This is the floor of a 166 g folding quadcopter; it carries battery, camera, boards and four arm pivots, and takes the landings. From the belly's centre (y to the tail, z up), it meets the upper shell at z 22 on an outline 59 mm wide from y −64.9 to 62.3, with eight 1.7 mm screws from below: four on the pivots at x ±51.8, y ±56, four 25.5 mm inboard along the arms, which stand 40° off x; the arms have 6.0 mm bores and undersides at z 17.9, a battery 27.8 mm wide slides in from the tail at z 1.2 to 13.5 as far as y −18.8, a tray screws down at x ±18, y ±27, z 7, and the tilting camera hangs 9 mm below the belly. Outside that outline the two shells also meet on four stubs, which carry the pivots and end round them at 8.9 mm radius. The front arms fold back by 140° and the rear ones forward by 128°; in each stub a 2.4 mm acetal leaf, hung on a pin, holds the arm open or folded, and the arm's flat cable runs past it into the body. A contact board for the battery, 22 mm wide and 1.2 mm thick, stands on the belly with its rear face at y −21, and two 4.5 mm cheeks, 20.4 mm apart, hold the camera's tilt axis at y −53, z 10. A landing may put 30 N on one point of support, and a hand 20 N sideways on an open arm, 42 mm from the pivot, against a stop 6.8 mm off it; 100,000 a year, used dry.

The shape is an open tub with many bosses, so I mould it in ABS, drawn straight up and down. Belly, flanks and stubs are about 1.0 to 1.1 mm thick, and the tail wall about 1.4 mm, because it takes knocks.

Each pivot is a hollow post 5.7 mm across at its tip, in a 6.0 mm bore. The screw head seats 1 mm below the seam, so the screw clamps post to upper shell and leaves the arm free. A ring at z 17.85 carries the arm.

The camera needs more than 9 mm under the belly. Four hollow legs reach 7 mm down and take 3 mm rubber feet. Just above its sole a leg has 25 mm² of section, so 30 N gives only 1.2 MPa; the belly is the softer part, and a cross rib behind the camera spreads the load of the front legs.

A 1.35 mm rib beside each post stops the opening arm. It is rooted in both wall and floor of the stub, since the short lever there multiplies the 20 N about six times.

CAD program (CadQuery, mm):

```python
"""Lower shell."""

import math
import cadquery as cq

WALL = 1.0
RIB = 1.35  # ribs and bars that carry loads
BELLY = 1.1
FLANK_WALL = 1.1
STUB_WALL = 1.1
DRAFT = 1.0  # faces that show
CORE_DRAFT = 0.6  # hidden ribs, bosses and bores
PLAY = 0.2
SEAM = 22  # height at which shells, links and pods part
PILOT_D, CLEAR_D, SINK_D, BOSS_D = 1.3, 1.9, 3.7, 3.7
TOWER_D = SINK_D + 2 * WALL
PLAN = (-64.9, 22.4, 29.5, 21.6, 60, 62.3, 1.6)
FLANK = (-27, 32)  # the straight part of each side
HULL = {SEAM: PLAN, 16.5: (-60.2, 20, 28.2, 20.8, 59, 61.2, 2.2), 11: (-57.7, 18.7, 26.4, 19.8, 57.6, 59.7, 2.6),
        5.5: (-56.7, 18.2, 24.2, 18.6, 55.6, 57.6, 2.8), 0: (-56, 18, 21.5, 17.2, 53, 55, 3.0)}
BELLY_R = 2.6
KEY_RIBS = (-12, 12)  # y of the ribs that locate the shells on each other
STANCE, LEG_D, LEG_DRAFT = 10, 8, 6
FOOT_H = 3
LEGS = [(s * x, y) for x, y in ((8.5, -30), (13.5, 36)) for s in (1, -1)]
LEG_Z = FOOT_H - STANCE  # the foot's seat
ROTOR_X, ROTOR_Y, ARM_ANGLE, LINK = 84, 83, 40, 42
FRONT_FOLD, REAR_FOLD = 140, 128
STUB_R, STUB_L, STUB_ROOT, STUB_EDGE = 8.9, 50, 13.1, 1.8
STUB_Z = (15.5, 28.6)
STUB_SCREW_X = -25.5
LINK_Z = (17.9, 25.9)
SHOULDER_X, SHOULDER_W, NECK_X, NECK_W = 3, 7.3, 34, 6.2  # the link's half width at its root and at the pod
POST_D = 5.8
CAM_R = 5
CAM_TOP = SEAM - WALL
LEAF_T = 2.4
LEAF_Z = 17
LEAF_FACE, FULCRUM_X = -CAM_R - 0.05, -13
LEAF_BACK = LEAF_FACE - LEAF_T
LEAF_PIN, LEAF_PIN_D, EYE_D = (-25, LEAF_FACE - LEAF_T / 2), 2.6, 5
SKIRT_R = (5.1, 6.1)
FENCE_X = (-21.5, -9.5)
FENCE_Y = (-3.4, -2.3)
CAMERA_Y = -53
CAMERA_Z = 10
DRUM_R, DRUM_X = 9.5, 10
CHEEK_X, CHEEK_T = DRUM_X + PLAY, 4.5
TAIL_L = 17.5
TAIL_H = 3.7
NOSE_GAP = (CHEEK_X + CHEEK_T + 0.15, -48, CAMERA_Z + DRUM_R + PLAY)  # half width, rear edge, top
PACK_X = 13.9
PACK_Y = -18.8
PACK_LEAD_L = 3
BARB_W = 7.4
BARB_Y = (44, 47)
BAY_END = 50  # where the belly stops and the battery's thumb tab shows
DECK_Z, TRAY_X, TRAY_Y, EAR_Z = 13.8, PACK_X + 0.3, (-43, -32, 40), 7
EARS = [(x, y) for x in (-18, 18) for y in (-27, 27)]
CONTACT_Y, CONTACT_T, CONTACT_BOARD = -21, 1.2, (22, 14, 18.8)  # rear face; width, width of its tab, top


class Arm:
    """One corner. hand is 1 where the link folds anticlockwise and the rotor turns clockwise (type A), else -1."""

    def __init__(self, side, end):
        self.hand = -side * end
        self.fold = FRONT_FOLD if end < 0 else REAR_FOLD
        angle = math.degrees(math.atan2(end * math.sin(math.radians(ARM_ANGLE)), side * math.cos(math.radians(ARM_ANGLE))))
        pod = cq.Location((side * ROTOR_X, end * ROTOR_Y, 0), (0, 0, 1), angle)
        self.elbow = pod * cq.Location((-LINK, 0, 0))


ARMS = [Arm(1, -1), Arm(-1, 1), Arm(-1, -1), Arm(1, 1)]


def polar(r, angle):
    return r * math.cos(math.radians(angle)), r * math.sin(math.radians(angle))


def placed(tool, places):
    """A copy of the tool at each place."""
    return cq.Workplane("XY").newObject([tool.val().moved(place) for place in places])


def prism(points, z0, z1, draft=0):
    """The outline at z0, extruded to z1 and narrowing on the way."""
    return cq.Workplane("XY", origin=(0, 0, z0)).polyline(points).close().extrude(z1 - z0, taper=draft)


def block(x0, x1, y0, y1, z0, z1, draft=0):
    """The rectangle at z0, extruded to z1 and narrowing on the way."""
    base = cq.Workplane("XY", origin=((x0 + x1) / 2, (y0 + y1) / 2, z0))
    return base.rect(abs(x1 - x0), abs(y1 - y0)).extrude(z1 - z0, taper=draft)


def rod(d, z0, z1):
    return cq.Workplane("XY", origin=(0, 0, z0)).circle(d / 2).extrude(z1 - z0)


def peg(d, tip, root, draft=CORE_DRAFT):
    """A round peg, d across at its tip and wider toward its root."""
    length = abs(root - tip)
    wide = d / 2 + length * math.tan(math.radians(draft))
    return cq.Workplane(obj=cq.Solid.makeCone(d / 2, wide, length, cq.Vector(0, 0, tip), cq.Vector(0, 0, math.copysign(1, root - tip))))


def lead_in(d, mouth, size=0.3):
    """Chamfers the mouth of a bore that runs down from there."""
    return cq.Workplane(obj=cq.Solid.makeCone(d / 2 + size, d / 2 - size, 2 * size, cq.Vector(0, 0, mouth), cq.Vector(0, 0, -1)))


def pilot(mouth, bottom):
    return peg(PILOT_D - 0.05, bottom, mouth).union(lead_in(PILOT_D, mouth, PLAY))


def counterbore(mouth, seat, through):
    return peg(SINK_D, seat, mouth).union(rod(CLEAR_D, seat, through))


def across(points, half):
    """The profile (y, z) extruded along x, this far to each side."""
    return cq.Workplane("YZ", origin=(-half, 0, 0)).polyline(points).close().extrude(2 * half)


def plan(row=PLAN, inset=0.0):
    nose, nose_w, width, tail_w, corner, tail, r = row
    end = RIB / WALL * inset  # nose and tail take the knocks, and their walls are thicker
    nose, nose_w, width, tail_w, corner, tail = nose + end, nose_w - 0.8 * inset, width - inset, tail_w - 0.6 * inset, corner - end, tail - end

    def point(x, y):
        return cq.Vector(x, y, 0)

    def side(s):
        return [
            cq.Edge.makeTangentArc(point(s * width, FLANK[0]), point(0, -1), point(s * nose_w, nose)),
            cq.Edge.makeLine(point(s * width, FLANK[0]), point(s * width, FLANK[1])),
            cq.Edge.makeTangentArc(point(s * width, FLANK[1]), point(0, 1), point(s * tail_w, corner)),
        ]

    front = cq.Edge.makeLine(point(-nose_w, nose), point(nose_w, nose))
    rear = cq.Edge.makeThreePointArc(point(tail_w, corner), point(0, tail), point(-tail_w, corner))
    face = cq.Face.makeFromWires(cq.Wire.assembleEdges([front, *side(1), rear, *side(-1)[::-1]]))
    corners = [v for v in face.Vertices() if not FLANK[0] - 1 < v.Center().y < FLANK[1] + 1]
    return face.fillet2D(max(r - inset, 0.5), corners).outerWire()


def hull(depth=0.0):
    """The body below the seam, this far under its skin."""
    lean = 1.05  # the walls slope, so a level inset is a little more than the wall
    wires = [plan(row, depth * (FLANK_WALL / WALL if z == SEAM else lean)).moved(cq.Location((0, 0, z))) for z, row in sorted(HULL.items())]
    body = cq.Workplane(obj=cq.Solid.makeLoft(wires)).clean()
    if depth:
        body = body.cut(cq.Workplane("XY").box(200, 200, 2 * depth * BELLY / WALL))
    return body.faces("<Z").edges().fillet(BELLY_R - depth)


def stub(z, depth=0.0):
    """The lower half of a stub, from the seam to its bottom face at z, this far under its skin."""
    taper = math.degrees(math.atan2(STUB_ROOT - STUB_R, STUB_L))
    r, far = STUB_R - depth, z + depth * STUB_WALL / WALL
    profile = (
        cq.Sketch()
        .polygon([(0, SEAM), (0, far), (r - (SEAM - far) * math.tan(math.radians(DRAFT)), far), (r, SEAM), (0, SEAM)])
        .vertices(">>X[-2]")
        .fillet(STUB_EDGE - depth)
        .reset()
    )
    body = cq.Workplane("XZ").placeSketch(profile).revolve(180 - 2 * taper, (0, 0, 0), (0, 1, 0)).rotate((0, 0, 0), (0, 0, 1), taper - 90)
    for s in (1, -1):
        flank = cq.Workplane("XZ").placeSketch(profile).extrude(-s * STUB_L)
        body = body.union(flank.rotate((0, 0, 0), (0, 0, 1), s * (90 - taper)))
    return body.union(prism([(0, 0), polar(STUB_L, 180 - taper), polar(STUB_L, taper - 180)], SEAM, far))


def link_mouth(arm, z):
    """What is cut from a stub's walls for its link: the ends of the cut are the open and the folded stop."""
    c, s = polar(1, arm.fold)
    (x0, y0), (x1, y1) = [(x * c - w * s, x * s + w * c) for x, w in ((SHOULDER_X, SHOULDER_W), (NECK_X, NECK_W))]

    def on_flank(y):
        return x0 + (x1 - x0) * (y - y0) / (y1 - y0), y

    out = STUB_R + 4
    points = [(SHOULDER_X, -out), (out, -out), (out, out), on_flank(out), on_flank(CAM_R), (SHOULDER_X, CAM_R)]
    return placed(prism([(x, y * arm.hand) for x, y in points], SEAM, z, DRAFT), [arm.elbow])


def open_stop(arm, root):
    """The rib in each shell that the link's shoulder meets."""
    rib = block(SHOULDER_X - RIB, SHOULDER_X + 0.1, -arm.hand * (SKIRT_R[1] + PLAY), -arm.hand * (STUB_R - 0.8), root, SEAM, DRAFT)
    return placed(rib, [arm.elbow])


def arm_places(x, y=0):
    return [arm.elbow * cq.Location((x, y * arm.hand, 0)) for arm in ARMS]


def nose_gap():
    x, y, z = NOSE_GAP
    return block(-x - PLAY, x + PLAY, PLAN[0] - 5, y, -1, z, CORE_DRAFT)


def bay_mouth():
    """The battery's way in at the tail, with a lead-in at its top."""
    mouth = block(-TRAY_X - 0.1, TRAY_X + 0.1, BAY_END, PLAN[5] + 5, -1, DECK_Z + 2, CORE_DRAFT)
    return mouth.intersect(across([(BAY_END - 1, -1), (PLAN[5] + 5, -1), (PLAN[5] + 5, DECK_Z + 1.5), (PLAN[5], DECK_Z + 1.5), (PLAN[5] - 3.3, DECK_Z), (BAY_END - 1, DECK_Z)], PLAN[2]))


def leg(depth=0.0):
    """A landing leg, this far under its skin."""
    return peg(LEG_D - 2 * depth, LEG_Z + depth * BELLY / WALL, BELLY + depth, LEG_DRAFT)


def belly_slots(y0, y1):
    """Air for the boards, the barometer and the cell."""
    row = cq.Workplane("XY").pushPoints([(x, (y0 + y1) / 2) for x in (-9, -4.5, 0, 4.5, 9)])
    return row.rect(3, y1 - y0).extrude(BELLY).edges("|Z").fillet(1)


def make_lower_shell():
    floor, sole = BELLY - 0.3, STUB_Z[0] + STUB_WALL - 0.3  # ribs and bosses start inside the walls
    elbows, screws = arm_places(0), arm_places(STUB_SCREW_X)
    core = hull(WALL / 2)

    part = hull().union(placed(stub(STUB_Z[0]), elbows))
    part = part.cut(hull(WALL).union(placed(stub(STUB_Z[0], WALL), elbows)))
    part = part.cut(nose_gap()).cut(bay_mouth())
    for y0, y1 in ((-45, -38), (-16, 5), (8, 29)):
        part = part.cut(belly_slots(y0, y1))
    part = part.cut(block(-BARB_W / 2 - 0.8, BARB_W / 2 + 0.8, BARB_Y[0] - 0.5, BARB_Y[1] + 0.3, 0, BELLY))
    part = part.cut(across([(BAY_END - 1.3, BELLY), (BAY_END + 1.3, BELLY - 1), (BAY_END + 1.3, BELLY)], TRAY_X))  # lead-in for the battery

    # hollow legs
    legs = [cq.Location((x, y, 0)) for x, y in LEGS]
    part = part.union(placed(leg(), legs)).cut(placed(leg(WALL), legs))

    # stubs: link mouth, open stop, elbow post with its thrust ring, screw tower, seat of the detent leaf, fence of the cable
    for arm in ARMS:
        part = part.cut(link_mouth(arm, LINK_Z[0] - PLAY))
    for arm in ARMS:
        part = part.union(open_stop(arm, sole))
    part = part.union(placed(rod(POST_D + 2, sole, LINK_Z[0] - 0.05), elbows))
    part = part.union(placed(peg(POST_D - 0.1, SEAM, sole), elbows))
    part = part.union(placed(peg(TOWER_D, SEAM, sole), screws))
    part = part.cut(placed(counterbore(STUB_Z[0] - 1, SEAM - WALL, SEAM), elbows + screws))
    part = part.union(placed(rod(EYE_D - 1, sole, LEAF_Z), arm_places(*LEAF_PIN)))
    part = part.union(placed(peg(LEAF_PIN_D - 0.08, CAM_TOP, LEAF_Z), arm_places(*LEAF_PIN)))
    for arm in ARMS:
        for y, z in ((LEAF_BACK + 0.03, CAM_TOP), (LEAF_FACE, LEAF_Z)):
            seat = block(FULCRUM_X - RIB - PLAY, FULCRUM_X, arm.hand * y, -arm.hand * (STUB_R + 0.5), sole, z, CORE_DRAFT)
            part = part.union(placed(seat, [arm.elbow]))
        fence = block(*FENCE_X, *(arm.hand * y for y in FENCE_Y), sole, LINK_Z[1] - WALL, CORE_DRAFT)
        part = part.union(placed(fence, [arm.elbow]))

    # inside: tray bosses, slots of the contact board whose backs stop the battery's case, guides for its nose, saddles of the camera cheeks, ribs that locate the upper shell
    ears = [cq.Location((x, y, 0)) for x, y in EARS]
    part = part.union(placed(peg(BOSS_D, EAR_Z, floor), ears)).cut(placed(pilot(EAR_Z, 2), ears))
    tail_end, edge = CAMERA_Y + TAIL_L + 0.1, CONTACT_BOARD[0] / 2 + 0.1
    middle, outer = CHEEK_X + CHEEK_T / 2, CHEEK_X + CHEEK_T
    inside = PLAN[2] - FLANK_WALL - 0.1
    drum = cq.Workplane("YZ", origin=(-outer, CAMERA_Y, CAMERA_Z)).circle(DRUM_R + 0.1).extrude(2 * outer)
    for s in (1, -1):
        part = part.union(block(s * (edge - 1.5), s * (edge + RIB), CONTACT_Y - CONTACT_T - 0.1 - RIB, PACK_Y + 0.1, floor, EAR_Z, CORE_DRAFT))
        part = part.union(block(s * (PACK_X - 0.03), s * (PACK_X + WALL), PACK_Y + PACK_LEAD_L, PACK_Y + PACK_LEAD_L + 8, floor, EAR_Z - 2, CORE_DRAFT))
        part = part.cut(block(s * (edge - 2), s * (edge + 0.05), CONTACT_Y - CONTACT_T - 0.1, CONTACT_Y + 0.1, EAR_Z, BELLY, CORE_DRAFT))
        saddle = block(s * (middle - RIB / 2), s * (middle + RIB / 2), NOSE_GAP[1] + 0.5, tail_end + 0.5, floor, CAMERA_Z - TAIL_H - 0.05, CORE_DRAFT)
        part = part.union(saddle.cut(drum))
        part = part.union(block(s * outer, s * (outer + RIB + PLAY), TRAY_Y[0], tail_end + 0.5, floor, CAMERA_Z + 2, CORE_DRAFT))
        part = part.union(block(s * CHEEK_X, s * (outer + RIB + PLAY), tail_end - 0.1, tail_end + 0.1 + RIB, floor, CAMERA_Z + 2, CORE_DRAFT))
        for y in KEY_RIBS:
            rib = block(s * (inside - 1.7), s * (PLAN[2] + 1), y - 0.8, y + 0.8, SEAM - 14, SEAM, CORE_DRAFT)
            part = part.union(rib.intersect(core))
            part = part.union(block(s * (inside - RIB), s * inside, y - RIB / 2, y + RIB / 2, SEAM - 0.5, SEAM + 1.2))
    spreader = block(-PLAN[2], PLAN[2], tail_end - 0.1, tail_end + 0.1 + WALL, floor, BELLY + 3, CORE_DRAFT)
    return part.union(spreader.intersect(core))  # spreads a landing on the front legs


result = make_lower_shell()
```
